Design the input shaft of a trencher's digging arm: it takes 178 N m at 1,100 rpm from a belt pulley at one end to a pinion at the other, and 200 are made a year. Measured from the inner face of the first bearing (30 x 62 x 16 mm, lying outside that face), the pinion with its 35 mm bore fills 0.3 to 66 mm, a second bearing of the same size sits at 264 to 280 mm, a 6 mm spacer follows, and the pulley's hub with its 28 mm bore fills 286 to 367.5 mm, held by an end washer and an M12 bolt. The belts pull sideways with 2,300 N at 331 mm, and between the bearings the shaft runs inside a tube whose bore narrows to 43 mm; the inside is greased and sealed.

The belts hang outside the second bearing, so the worst place is the step from 30 to 28 mm, at 285 mm. There the belts bend the shaft with 2,300 x 0.046 = 106 N m, which is 49 MPa on 28 mm, and the torque adds 41 MPa of shear. Together that is about 87 MPa, which C45 bears without hardening.

Between the bearings the shaft is 40 mm, which clears the tube by 1.5 mm. Its two ends are the shoulders for the pinion and the second bearing. The shaft ends 1 mm inside the pulley's hub, so the washer clamps the hub, spacer and inner ring together.

The pulley's key is 50 mm long and bears about 101 MPa, the higher load of this shaft's two keyways. The pinion's key is 56 mm.

The shaft is turned from bar, the keyways are milled, and the bearing seats are ground for a light press fit.

CAD program (FreeCAD, mm):

```python
"""Tool shaft. Z runs toward the pulley; the inner face of the first bearing lies at z = -36."""

import FreeCAD as App
import Part
from FreeCAD import Vector

SLIP = 0.04  # a keyed hub's play, taken off the shaft
TIGHT = 0.012  # bearing seats: k5 on shafts, M7 in bores
PITCH = {3: 0.5, 4: 0.7, 5: 0.8, 6: 1, 8: 1.25, 10: 1.5, 12: 1.75, 16: 2}
KEYS = {16: (5, 5, 3), 20: (6, 6, 3.5), 22: (6, 6, 3.5), 28: (8, 7, 4), 30: (8, 7, 4), 32: (10, 8, 5), 35: (10, 8, 5), 44: (12, 8, 5)}
SEATS = [(35, -3, 56), (28, 290, 50)]  # keys: (diameter, middle, length)
ARM_IN = 36
# steps (diameter, from, to)
SHAFT = [(30 + TIGHT, -51, -ARM_IN), (35 - SLIP, -ARM_IN, 30), (40, 30, 228), (30 + TIGHT, 228, 249), (28 - SLIP, 249, 330.5)]

X = Vector(1, 0, 0)
Z = Vector(0, 0, 1)


def turned(points):
    """A solid turned about Z from the points of its half section."""
    face = Part.Face(Part.makePolygon(points + points[:1]))
    return face.revolve(Vector(0, 0, 0), Z, 360)


def section(outside, edge=0.5):
    """The half section of a turned piece about Z, from steps (diameter, from, to), with its corners chamfered."""
    points = [Vector(d / 2, 0, z) for d, *ends in outside for z in ends]
    points += [Vector(0, 0, points[-1].z), Vector(0, 0, points[0].z)]
    cut = []
    for a, b, c in zip(points[-1:] + points[:-1], points, points[1:] + points[:1]):
        convex = (b.x - a.x) * (c.z - b.z) - (b.z - a.z) * (c.x - b.x) > 0
        back, on = a - b, c - b
        size = min(edge, 0.4 * back.Length, 0.4 * on.Length)
        if convex and b.x > 0 and size > 0.25:
            cut += [b + back * (size / back.Length), b + on * (size / on.Length)]
        else:
            cut.append(b)
    return cut


def tapped(m, top, depth):
    """A blind thread down from the top, with the tap drill's hole and point beyond it."""
    core, beyond = m - PITCH[m], depth + 2 * PITCH[m]
    profile = [(0, 0), (m / 2, 0), (m / 2, depth), (core / 2, depth), (core / 2, beyond), (0, beyond + 0.3 * core)]
    return turned([Vector(r, 0, top - down) for r, down in profile])


def key_seat(d, middle, length):
    """In a shaft, on X."""
    w, h, deep = KEYS[d]
    floor = d / 2 - deep
    r = w / 2
    low, high = middle - length / 2, middle + length / 2
    a, b = Vector(floor, -r, low + r), Vector(floor, r, low + r)
    c, e = Vector(floor, r, high - r), Vector(floor, -r, high - r)
    seat = Part.Wire([
        Part.Arc(a, Vector(floor, 0, low), b).toShape(),
        Part.LineSegment(b, c).toShape(),
        Part.Arc(c, Vector(floor, 0, high), e).toShape(),
        Part.LineSegment(e, a).toShape(),
    ])
    return Part.Face(seat).extrude(X * (deep + 1))


shaft = turned(section(SHAFT))
shaft = shaft.cut(tapped(12, SHAFT[-1][2], 26))
for seat in SEATS:
    shaft = shaft.cut(key_seat(*seat))

result = shaft
Part.show(result)
```
